A hydraulic cylinder that balances a robot's arm needs its piston. It runs in a steel barrel of 50 mm bore and sits on a 25 mm rod, which steps down to an M20 × 1.5 end, 23 mm long; 6 mm on the other side of that step the rod carries an O-ring. Oil at up to 250 bar presses on the rod's side only, and at full stroke the piston comes close to a guide with a recess 42 mm wide and 17 mm deep. The bought piston seal asks for a groove 40 mm in diameter and 7 mm wide. Build rate: 300 a year.

At 250 bar the oil pushes on 1,473 mm², which makes 36.8 kN. The thread carries it: over 20 mm of engagement, counting half the cylinder as metal, the shear is about 62 MPa. That suits ductile iron, which also slides well on a steel barrel, and continuous-cast bar is dense enough to hold oil.

The head is 24 mm long and 49.9 mm across, with the seal's groove in the middle and an 8.5 mm land on each side. The thread alone would leak, so a skirt 12 mm long reaches over the rod and its O-ring, with a bore of 25.06 mm. The skirt is 34 mm across and dips into the guide's recess, so it costs no stroke.

All of it is turned and tapped about one axis.

The part in CadQuery (millimetres):

```python
"""Piston."""

import cadquery as cq

PILOT_PLAY = 0.06
BARREL_BORE = 50
ROD_D = 25
PISTON_LENGTH = 24
PISTON_SKIRT = 12
PISTON_SKIRT_D = 34
PISTON_GROOVE = 7

size = 0.6

piston = (
    cq.Workplane("XY")
    .circle((BARREL_BORE - 0.1) / 2)
    .circle(20 / 2)
    .extrude(-PISTON_LENGTH)
    .edges("%CIRCLE")
    .chamfer(size)
)

skirt = (
    cq.Workplane("XY")
    .circle(PISTON_SKIRT_D / 2)
    .circle((ROD_D + PILOT_PLAY) / 2)
    .extrude(PISTON_SKIRT)
    .faces(">Z")
    .edges()
    .chamfer(size)
)

groove = (
    cq.Workplane("XY")
    .workplane(offset=-(PISTON_LENGTH + PISTON_GROOVE) / 2)
    .circle(BARREL_BORE / 2 + 1)
    .circle(40 / 2)
    .extrude(PISTON_GROOVE)
)

result = piston.union(skirt).cut(groove)
```
